This gear turns the robot's flippers, and has to slip when they hit the ground hard. 40 a year.

It meshes with an 18-tooth pinion of module 2, 18 mm wide, at 60 mm centres; the ratio is 42:18. It turns on a hub of 55.94 mm.

Measure z from the gear's inner face. Two flat pressure plates of 72.8 mm, each with an O-ring in its rim, squeeze the gear from both sides. Their faces stand at z = 3.5 and z = 12.5. Between plate and gear goes a dry friction lining on each side, 56.4 × 72 × 1 mm, which is bonded to the gear. Grease from the teeth must never reach the linings.

It slips at 100 N m, and normally turns at 40 degrees a second.

At slip the teeth carry 100 / 0.042 = 2.4 kN. Over a 16 mm face of module 2, with a form factor of 0.4, that is about 190 MPa at the root. Tempered 42CrMo4 takes this without hardening after cutting, so the ring is turned and hobbed from tempered bar and blackened.

The lining faces are 9 mm apart. With two linings of 1 mm, the web between them is 7 mm thick. Each face therefore has a well 4.5 mm deep and 73 mm across, in which lining and plate lie. The plate's O-ring seals on the well's wall and shuts the grease out.

The wells leave 3 mm of steel under the tooth roots, and the web backs the teeth in the middle. The 56 mm bore runs on the hub with 0.06 mm of play, and has lead-ins on both sides.

The part in FreeCAD (millimetres):

```python
"""Flipper gear."""

import math
import FreeCAD as App
import Part
from FreeCAD import Vector

FLIPPER_GEARS = dict(module=2, wheel=42, wide=16, backlash=0.15)
CLUTCH = dict(d=73, well=4.5, barrel=56)
LEAD = 0.5


def sin(degrees):
    return math.sin(math.radians(degrees))


def cos(degrees):
    return math.cos(math.radians(degrees))


X = Vector(1, 0, 0)
Z = Vector(0, 0, 1)


def turn(*corners):
    """Revolves an outline of (radius, z) about z."""
    points = [Vector(r, 0, z) for r, z in corners]
    return Part.Face(Part.makePolygon(points + points[:1])).revolve(Vector(0, 0, 0), Z, 360)


def flank(module, teeth, backlash):
    """One side of a 20 degree involute tooth from root to tip: (radius, angle from the tooth's middle in degrees)."""
    r, tip, root = module * teeth / 2, module * (teeth / 2 + 1), module * (teeth / 2 - 1.25)
    base = r * cos(20)

    def roll(at):
        a = math.acos(min(base / at, 1))
        return math.degrees(math.tan(a) - a)

    half = math.degrees((math.pi * module - 2 * backlash) / (4 * r)) + roll(r)
    radii = [root + (tip - root) * (k / 4) ** 1.4 for k in range(5)]
    return [(at, half - roll(at)) for at in radii]


def spline(points):
    curve = Part.BSplineCurve()
    curve.interpolate(points)
    return curve.toShape()


def tooth_gaps(module, teeth, backlash, wide):
    """The solids between the teeth of a spur gear; the first gap lies on +x."""
    side = [Vector(r * cos(180 / teeth - a), r * sin(180 / teeth - a), 0) for r, a in flank(module, teeth, backlash)]
    other = [Vector(p.x, -p.y, 0) for p in side]
    beyond = [side[-1], side[-1] + X * (module / 2), other[-1] + X * (module / 2), other[-1]]
    edges = [spline(side)] + Part.makePolygon(beyond).Edges + [spline(other), Part.makeLine(other[0], side[0])]
    gap = Part.Face(Part.Wire(edges)).extrude(Z * wide)
    return [gap.rotated(Vector(0, 0, 0), Z, 360 * k / teeth) for k in range(teeth)]


def make_flipper_gear():
    """A ring that turns on the clutch's hub. A lining is bonded in each of its wells, where an O-ring shuts the teeth's grease out"""
    module, wheel, wide = FLIPPER_GEARS["module"], FLIPPER_GEARS["wheel"], FLIPPER_GEARS["wide"]
    bore, r, well = CLUTCH["barrel"] / 2, CLUTCH["d"] / 2, CLUTCH["well"]
    tip = module * (wheel / 2 + 1)
    gear = turn(
        (bore, well + LEAD), (bore + LEAD, well), (r, well),
        (r, LEAD), (r + LEAD, 0), (tip, 0),
        (tip, wide), (r + LEAD, wide), (r, wide - LEAD),
        (r, wide - well), (bore + LEAD, wide - well), (bore, wide - well - LEAD),
    )
    return gear.cut(tooth_gaps(module, wheel, FLIPPER_GEARS["backlash"], wide))


result = make_flipper_gear()
Part.show(result)
```
